Each of the saw's two plastic wheel doors needs a stud that does two jobs: it holds the door's knob on, and it snaps into a plastic fork on the frame to keep the door shut.

Take the inner face of the door's boss as zero, positive toward the fork.

- Door: 4 mm thick here on the upper one, 16.5 mm on the lower, with a 6.8 mm hole; the boss is 12.5 mm across.
- Knob: outside the door, with an M6 brass insert 24 mm deep.
- Fork: two springy prongs whose tips start at 10 mm. Their gap is 11 mm, but barbs narrow it to 8.6 mm between 14.4 and 15.6 mm. Shut, the barbs should keep drawing the stud inward.

The only load is a hand's pull on the knob. The fitter must be able to hold the stud while tightening it. Dry room with wood dust. Quantity: 6,000 a year.

A ball 10.5 mm across has to push the barbs apart by 0.95 mm each and then rest behind them. Its centre lies 18 mm from the door, so the barbs press on its rear half, where it is already narrowing, and pull the door shut.

Behind the ball the neck is 6.5 mm thick, which leaves about 1 mm to each barb. Toward the door it widens in a cone to 13 mm, so the stud is stiffest at its root. The cone ends at 9 mm, 1 mm short of the fork's tips.

The flange is a 14 mm hexagon, 3 mm thick. It covers the whole boss and takes a spanner. Turning from hexagon bar leaves these flats as bought, and free-cutting steel suits the small threaded shape.

The M6 end is 23 mm long, so one stud suits both doors: 19 mm enters the upper knob, short of the insert's end, and 6.5 mm the lower one. A 2 mm relief under the hexagon lets the thread run out inside the door's hole. The stud is blackened.

The part in OpenSCAD (millimetres):

```openscad
// Catch stud. Holds the door knob on; its ball snaps into the catch.

$fn = 96;

STUD_SEAT = -23;
BALL_Y = -5;
STUD_FLATS = 14;
STUD_HEXAGON = 3;
STUD_CONE = 9;
STUD_NECK = 6.5;
STUD_BALL = 10.5;
STUD_THREAD = 23;
STUD_RELIEF = 2;
STUD_RELIEF_D = 4.6;

reach = BALL_Y - STUD_SEAT;
neck = STUD_NECK / 2;
relief = STUD_RELIEF_D / 2;
cheek = polar(STUD_BALL / 2, -45, [0, reach]);

function polar(radius, angle, about = [0, 0]) =
    about + radius * [cos(angle), sin(angle)];

module hexagon(flats) {
    circle(r = flats / sqrt(3), $fn = 6);
}

module stud() {
    linear_extrude(STUD_HEXAGON)
        hexagon(STUD_FLATS);

    ball = [for (k = [0 : 36]) polar(STUD_BALL / 2, -45 + 135 * k / 36, [0, reach])];
    rotate_extrude()
        polygon(concat(ball, [
            [0, -STUD_THREAD],
            [relief, -STUD_THREAD],
            [3, 0.7 - STUD_THREAD],
            [3, -STUD_RELIEF],
            [relief, -STUD_RELIEF],
            [relief, STUD_HEXAGON],
            [STUD_FLATS / 2 - 0.5, STUD_HEXAGON],
            [neck, STUD_CONE],
            [neck, cheek[1] - cheek[0] + neck]
        ]));
}

stud();
```
